Two large servo motors on a robot's column bolt to castings whose openings are smaller than the motors' pilots, and this piece joins them. On the casting side there is a machined face with a 120 mm bore. On the motor side is a 196 mm square flange with a 180 mm spigot, 3.5 mm high, and four M12 screws on a 215 mm circle, which reach through into the casting. Their tapped holes there open into the oil space. The flange must stand 35 mm off the casting. A 60 mm hub turns in the middle at up to 3,933 rpm, with gear oil behind it that must reach neither the motor nor the outside. Peak torque is 110 Nm. Each robot takes two, so 120 a year.

Both pilots and both seals have to share one axis, so this is a solid block of aluminium, milled from plate in two set-ups and powder-coated on its four outer sides only. All else is masked, since a coat of even 0.06 mm would close the fits of both pilots. It keeps the motor's 196 mm square outline and the 35 mm that the drive asks for.

The motor side has a 180.04 mm recess, 4 mm deep, and below it an 80 mm seat for a 60 × 80 × 10 lip seal. Both are cut in one clamping, so the seal runs true to the motor's hub. A 66 mm hole leaves 3 mm round the hub.

The casting side has a spigot of 119.9 mm, 5 mm high. Round it lies a groove 4 wide and 2.3 deep for an O-ring of 3 mm cord, squeezed by 0.7 mm. The groove lies inside the screw circle, so oil that creeps along the joint is stopped before the four 13.5 mm screw holes. Oil can also climb the screws' threads from inside the casting; threadlocker on the screws seals that way.

CAD program (build123d, mm):

```python
"""Motor adapter."""

import math
from dataclasses import dataclass, replace
from build123d import *

SHOULDER_X, SHOULDER_Z = 262, 785  # axis 2 from the middle of the foot
HERE = Location()  # base and column
SHO = Pos(SHOULDER_X, 0, SHOULDER_Z)  # the column, seen from axis 2
PITCH = {3: 0.5, 4: 0.7, 5: 0.8, 6: 1, 8: 1.25, 10: 1.5, 12: 1.75, 14: 1.5, 16: 2, 30: 1.5}  # coarse, but for the plugs' M14 and M30
TAP_DRILL = {3: 2.5, 4: 3.3, 5: 4.2, 6: 5, 8: 6.8, 10: 8.5, 12: 10.2, 14: 12.5, 16: 14, 30: 28.5}
CLEARANCE = {3: 3.4, 4: 4.5, 5: 5.5, 6: 6.6, 8: 9, 10: 11, 12: 13.5, 16: 17.5}
COUNTERBORE = {4: 8, 5: 10, 6: 11, 8: 15, 10: 18, 12: 20, 16: 26}
HEADS = {  # across, high, key
    "ISO4762": {4: (7, 4, 3), 5: (8.5, 5, 4), 6: (10, 6, 5), 8: (13, 8, 6), 10: (16, 10, 8), 12: (18, 12, 10), 16: (24, 16, 14)},
    "ISO7380": {3: (5.7, 1.65, 2), 4: (7.6, 2.2, 2.5), 5: (9.5, 2.75, 3), 6: (10.5, 3.3, 4), 8: (14, 4.4, 5)},
    "ISO10642": {8: (17.9, 4.95, 5)},
}
DRILL_POINT = 140
FIT = 0.04  # added to the diameter of the motor's recess
SPLINE_PLAY = 0.03  # between the flanks of a sliding spline
PILOT = 0.2  # play of large milled pilots; the spigot here takes half of it
LEAD_IN = 1  # chamfer on the seal's seat and on the spigot
EDGE = 0.5  # chamfer at the mouth of the motor's recess
STOCK = 4  # on the machined faces of castings
DRAFT = math.tan(math.radians(1.5))
AXES = {"+X": (1, 0, 0), "-X": (-1, 0, 0), "+Y": (0, 1, 0), "-Y": (0, -1, 0), "+Z": (0, 0, 1), "-Z": (0, 0, -1)}


def facing(way, x=0, y=0, z=0, turn=0):
    """A place whose own z points that way, turned about it."""
    return Location(Plane((x, y, z), (0, 1, 0) if "X" in way else (1, 0, 0), AXES[way])) * Rot(0, 0, turn)


def polar(radius, angle):
    return radius * math.cos(math.radians(angle)), radius * math.sin(math.radians(angle))


def spots(at, points):
    return [at * Pos(*point) for point in points]


def ring(at, radius, count, start=0):
    return spots(at, [polar(radius, start + 360 * k / count) for k in range(count)])


def rounded_box(x0, x1, y0, y1, r):
    return [(x1 - r, y0 + r, r), (x1 - r, y1 - r, r), (x0 + r, y1 - r, r), (x0 + r, y0 + r, r)]


def wrapped(circles, inset=0):
    """A line drawn anticlockwise round circles (x, y, r); one with a negative r dents it. For each arc: x, y, r, first angle, sweep."""
    circles = [(x, y, r - inset) for x, y, r in circles]
    leave = [math.degrees(math.atan2(y1 - y0, x1 - x0) - math.acos((r0 - r1) / math.hypot(x1 - x0, y1 - y0)))
             for (x0, y0, r0), (x1, y1, r1) in zip(circles, circles[1:] + circles[:1])]
    return [(x, y, r, leave[k - 1], (leave[k] - leave[k - 1]) % 360 - 360 * (r < 0)) for k, (x, y, r) in enumerate(circles)]


def outline(circles, inset=0):
    if len(circles) == 1:
        x, y, r = circles[0]
        return Face(Wire.make_circle(r - inset, Plane((x, y, 0), (1, 0, 0), (0, 0, 1))))
    arcs = [[Vector(x, y) + Vector(*polar(r, first + sweep * t)) for t in (0, 0.5, 1)] for x, y, r, first, sweep in wrapped(circles, inset)]
    return Face(Wire([edge for k, arc in enumerate(arcs) for edge in (Edge.make_line(arcs[k - 1][2], arc[0]), Edge.make_three_point_arc(*arc))]))


def flank(at, circles, k, low, z, along=0):
    """A place on the straight after circle k of a drafted body, at its height z; along: from the middle of that straight."""
    (x0, y0, r0, first, sweep), (x1, y1, r1, *_) = wrapped(circles)[k], wrapped(circles)[(k + 1) % len(circles)]
    return at * Pos((x0 + x1) / 2, (y0 + y1) / 2, z) * Rot(0, 0, first + sweep) * Pos((r0 + r1) / 2 - (z - low) * DRAFT, along) * Rot(0, -math.degrees(math.atan(DRAFT)), 0) * facing("+X")


def section(points, plane=Plane.XZ):
    return plane * Face(Wire.make_polygon(points))


def spun(at, points):
    """A body of revolution about the z of at, from (radius, z) corners."""
    return Solid.revolve(section(points), 360, Axis.Z).moved(at)


@dataclass
class Holes:
    """Like holes: drilled, reamed, or tapped to depth. seat: a flat counterbore (diameter, height) that ends at the place. above: metal over the place. sink: a countersink."""

    name: str
    places: list
    d: float
    depth: float
    kind: str = "drill"
    seat: tuple = None
    above: float = 0
    sink: float = 0
    angle: float = DRILL_POINT
    past: float = 2  # the drill goes so much deeper than the reamer

    @property
    def drill(self):
        return {"drill": self.d, "tap": TAP_DRILL.get(self.d), "ream": self.d - 0.2}[self.kind]

    @property
    def drilled(self):
        return self.depth + {"drill": 0, "tap": 2 * PITCH.get(self.d, 0), "ream": self.past}[self.kind]

    @property
    def point(self):
        return self.drill / 2 / math.tan(math.radians(self.angle / 2))

    def solids(self):
        wall = [(self.seat[0] / 2, self.seat[1]), (self.seat[0] / 2, 0), (self.d / 2, 0)] if self.seat else [(self.d / 2, self.above)]
        wall = [(self.sink / 2 + 0.5, 0.5), (self.d / 2, (self.d - self.sink) / 2)] if self.sink else wall
        wall += [(self.d / 2, -self.depth)] + [(self.drill / 2, -self.depth), (self.drill / 2, -self.drilled)] * (self.kind != "drill")
        hole = spun(HERE, [(0, wall[0][1]), *wall, (0, -self.drilled - self.point)])
        return [hole.moved(place) for place in self.places]

    def threads(self):
        return [{"male": False, "d": self.d, "pitch": PITCH[self.d], "from": list(p.position), "to": list((p * Pos(0, 0, -self.depth)).position)}
                for p in self.places if self.kind == "tap"]


@dataclass
class Bore:
    """A round seat with a lead-in; cored: the diameter that is open before."""

    name: str
    at: Location
    d: float
    depth: float
    cored: float = 0
    lead: float = LEAD_IN
    above: float = 0

    def solids(self):
        r, mouth = self.d / 2, self.d / 2 + self.lead
        wall = [(mouth, self.above)] * bool(self.above) + [(mouth, 0), (r, -self.lead)] if self.lead else [(r, self.above)]
        return [spun(self.at, [(0, self.above), *wall, (r, -self.depth), (0, -self.depth)])]


@dataclass
class Spigot:
    """A round pilot with a lead-in, left standing by clearing the metal round it."""

    name: str
    at: Location
    d: float
    height: float
    around: float

    def solids(self):
        r = self.d / 2
        return [spun(self.at, [(r - LEAD_IN, 0), (r, -LEAD_IN), (r, -self.height), (self.around / 2, -self.height), (self.around / 2, 0)])]


@dataclass
class Flat:
    """A face or pocket: all within the outline is cleared from height down to the place; hole: the diameter that is open in its middle."""

    name: str
    at: Location
    circles: list
    height: float = STOCK + 4
    hole: float = 0

    def solids(self):
        return [Solid.extrude(outline(self.circles), (0, 0, self.height)).moved(self.at)]


def cut(features):
    """Takes machined features off the piece that is being built: faces and seats, then holes."""
    for holes in (False, True):
        if solids := [solid for feature in features if isinstance(feature, Holes) == holes for solid in feature.solids()]:
            add(solids, mode=Mode.SUBTRACT)


def seen_from(piece, places):
    return [piece.inverse() * place for place in places]


@dataclass
class Screws:
    """Like screws, each at the face that its head bears on; grip: from there to the thread."""

    name: str
    places: list
    m: int
    length: float
    grip: float
    standard: str = "ISO4762"

    def __getitem__(self, some):
        return replace(self, places=self.places[some])

    def clear(self, piece=HERE, sunk=0, start=0, through=None):
        """Their clearance holes in the piece that stands there."""
        return Holes(self.name, seen_from(piece, [p * Pos(0, 0, -start) for p in self.places]), CLEARANCE[self.m], (through or self.grip - start) + 1,
                     seat=(max(COUNTERBORE[self.m], math.ceil(HEADS[self.standard][self.m][0] + 1)), sunk) if sunk else None,
                     sink=HEADS[self.standard][self.m][0] * (self.standard == "ISO10642"))

    def tapped(self, piece=HERE, above=0, wall=0):
        """Their tapped holes; wall: they go through one so thick."""
        depth = max(self.length - self.grip + 1.5 * PITCH[self.m], wall + 2 * PITCH[self.m])
        return Holes(self.name, seen_from(piece, [p * Pos(0, 0, -self.grip) for p in self.places]), self.m, math.ceil(depth), "tap", above=above)


@dataclass
class Key:
    """A parallel key, DIN 6885-1, or the low form of DIN 6885-3 in a tube; sunk: its depth in the shaft."""

    width: float
    height: float
    length: float
    sunk: float

    def top(self, d):
        """From the axis to the bottom of the hub's keyway."""
        return d / 2 + self.height - self.sunk + 0.3

    def place(self, d, z):
        """Its underside, on the +x side of a shaft along z."""
        return facing("+X", d / 2 - self.sunk, 0, z, 90)

    def outline(self):
        return [(side * (self.length - self.width) / 2, 0, self.width / 2) for side in (1, -1)]

    def seat(self, d, z):
        return Flat("Keyseat", self.place(d, z), self.outline(), self.sunk + 1)

    def slot(self, d):
        """The section of the hub's keyway."""
        return section([(0, -self.width / 2), (self.top(d), -self.width / 2), (self.top(d), self.width / 2), (0, self.width / 2)], Plane.XY)

    def way(self, d, low, high):
        return Solid.extrude(Pos(0, 0, low) * self.slot(d), (0, 0, high - low))


@dataclass
class Gear:
    """Involute teeth of 20 degrees, one of them on +x in the middle of the face; helix: + is right-handed."""

    module: float
    teeth: int
    backlash: float = 0.15
    helix: float = 0

    @property
    def slant(self):
        return math.cos(math.radians(self.helix))

    @property
    def pressure(self):
        """The pressure angle seen along the axis, in radians."""
        return math.atan(math.tan(math.radians(20)) / self.slant)

    @property
    def pitch_r(self):
        return self.module * self.teeth / 2 / self.slant

    @property
    def lead(self):
        return 2 * math.pi * self.pitch_r / math.tan(math.radians(self.helix))

    @property
    def tip_d(self):
        return round(2 * (self.pitch_r + self.module), 2)

    def half_angle(self, r, teeth=None):
        """Half a tooth's thickness at radius r, in degrees."""
        pitch_r = self.pitch_r * (teeth or self.teeth) / self.teeth
        involute = lambda a: math.tan(a) - a
        base = pitch_r * math.cos(self.pressure)
        return math.degrees((math.pi * self.module / 2 / self.slant - self.backlash) / (2 * pitch_r) + involute(self.pressure) - involute(math.acos(min(base / r, 1))))

    def solid(self, low, high):
        twist = 360 * (high - low) / self.lead
        return Solid.extrude_linear_with_rotation(Pos(0, 0, low) * Rot(0, 0, -twist / 2) * self.face(), (0, 0, low), (0, 0, high - low), twist)

    def socket(self):
        """As a spline: the section that its hub is broached to."""
        return replace(self, backlash=self.backlash - SPLINE_PLAY).face()

    def face(self):
        """The wheel seen along its axis."""
        root, tip = self.pitch_r - 1.25 * self.module, self.tip_d / 2
        foot, step = max(root, self.pitch_r * math.cos(self.pressure)), 360 / self.teeth
        flank = [(r, self.half_angle(r)) for r in (foot + (tip - foot) * (k / 4) ** 2 for k in range(5))]
        edges = []
        for middle in (step * k for k in range(self.teeth)):
            rising, falling = ([polar(r, middle + side * half) for r, half in flank] for side in (-1, 1))
            spread = flank[0][1] + math.degrees(self.module / 4 / root) * (foot > root)  # under the base circle, the hob leaves a fillet
            low = [polar(root, middle + angle) for angle in (-spread, spread, step - spread)]
            edges += [Edge.make_spline(rising), Edge.make_line(rising[-1], falling[-1]), Edge.make_spline(falling[::-1]), Edge.make_line(low[1], low[2])]
            for side, start, end in ((-1, low[0], rising[0]), (1, low[1], falling[0])) if foot > root else ():
                edges.append(Edge.make_three_point_arc(start, polar(root + (foot - root) / 3, middle + side * (2 * flank[0][1] + spread) / 3), end))
        return Face(Wire(edges))

    def meshed(self, other, turn, toward):
        """How the other gear, which lies in direction toward, is turned when this one is turned by turn."""
        return toward + 180 + 180 / other.teeth - (turn - toward) * self.teeth / other.teeth


@dataclass
class Plug:
    thread: float
    pitch: float
    d: float
    length: float


@dataclass
class Motor:
    flange: float
    plate: float  # thickness of the flange
    body: float
    tail: float
    length: float
    spigot: float
    circle: float
    shaft: tuple
    key: Key
    end_screw: int
    sockets: float  # from the middle to either socket
    hole: float  # in the flange's corners
    power: Plug

    def screws(self, at, washer=0):
        return ring(at * facing("-Z", z=-self.plate - washer), self.circle / 2, 4, 45)

    def plug(self, side):
        return self.power if side > 0 else ENCODER_PLUG

    def socket(self, side):
        """The face that a plug seats on; it looks toward the flange. side 1: power, -1: encoder."""
        return Pos(side * self.sockets, self.body * SOCKET_UP, SOCKET_LENGTH - self.length)


SOCKET_UP = 0.72
SOCKET_LENGTH = 58
MAIN_PLUG = Plug(40, 1.5, 46, 72)
ENCODER_PLUG = Plug(17, 1, 22, 48)
MAIN_MOTOR = Motor(196, 20, 186, 166, 465, 180, 215, (38, 80), Key(10, 8, 63, 5), 12, 42, 13.5, MAIN_PLUG)
MOTOR_SHOULDER = 4
ADAPTER_T, ADAPTER_CORNER, ADAPTER_PILOT, ADAPTER_SPIGOT, ADAPTER_HOLE = 35, 18, 120, 5, 66
HUB_SEAL = (60, 80, 10)
O_RING, O_GROOVE = (135, 3), (4, 2.3)
CENTRE_GEAR = Gear(4, 114, 0.15, 15)
PINION1 = Gear(4, 21, 0.15, -15)
MOTOR1_X = -(CENTRE_GEAR.pitch_r + PINION1.pitch_r)
PAD_Z = 552
MOTOR2_Y = 196
MOTOR2_TURN = 120
MOTOR1 = facing("-Z", MOTOR1_X, 0, PAD_Z + ADAPTER_T, 90)
MOTOR2 = SHO * facing("-Y", y=MOTOR2_Y + ADAPTER_T, turn=MOTOR2_TURN)
ADAPTERS = [motor * facing("-Z", z=ADAPTER_T) for motor in (MOTOR1, MOTOR2)]
MOTOR12_SCREWS = Screws("Main motor screw", MAIN_MOTOR.screws(MOTOR1) + MAIN_MOTOR.screws(MOTOR2), 12, 75, MAIN_MOTOR.plate + ADAPTER_T)
ADAPTER = rounded_box(-MAIN_MOTOR.flange / 2, MAIN_MOTOR.flange / 2, -MAIN_MOTOR.flange / 2, MAIN_MOTOR.flange / 2, ADAPTER_CORNER)
O_GROOVE_D = O_RING[0] + O_RING[1]
ADAPTER_CUTS = [
    Bore("Motor pilot", Pos(0, 0, ADAPTER_T), MAIN_MOTOR.spigot + FIT, MOTOR_SHOULDER, lead=EDGE),
    Bore("Seal seat", Pos(0, 0, ADAPTER_T - MOTOR_SHOULDER), HUB_SEAL[1], HUB_SEAL[2] + 2),
    Bore("Hub hole", Pos(0, 0, ADAPTER_T - MOTOR_SHOULDER - HUB_SEAL[2] - 2), ADAPTER_HOLE, ADAPTER_T - MOTOR_SHOULDER - HUB_SEAL[2] - 2 + ADAPTER_SPIGOT + 0.5, lead=0),
    Spigot("Pilot", facing("-Z", z=-ADAPTER_SPIGOT), ADAPTER_PILOT - PILOT / 2, ADAPTER_SPIGOT, 280),
    MOTOR12_SCREWS[:4].clear(ADAPTERS[0], start=MAIN_MOTOR.plate)]


def at(places, piece):
    return [place * piece for place in places]


with BuildPart() as adapter:
    extrude(Pos(0, 0, -ADAPTER_SPIGOT) * outline(ADAPTER), ADAPTER_T + ADAPTER_SPIGOT)
    cut(ADAPTER_CUTS)
    with BuildSketch():  # groove of the O-ring
        Circle((O_GROOVE_D + O_GROOVE[0]) / 2)
        Circle((O_GROOVE_D - O_GROOVE[0]) / 2, mode=Mode.SUBTRACT)
    extrude(amount=O_GROOVE[1], mode=Mode.SUBTRACT)

result = adapter.part
```
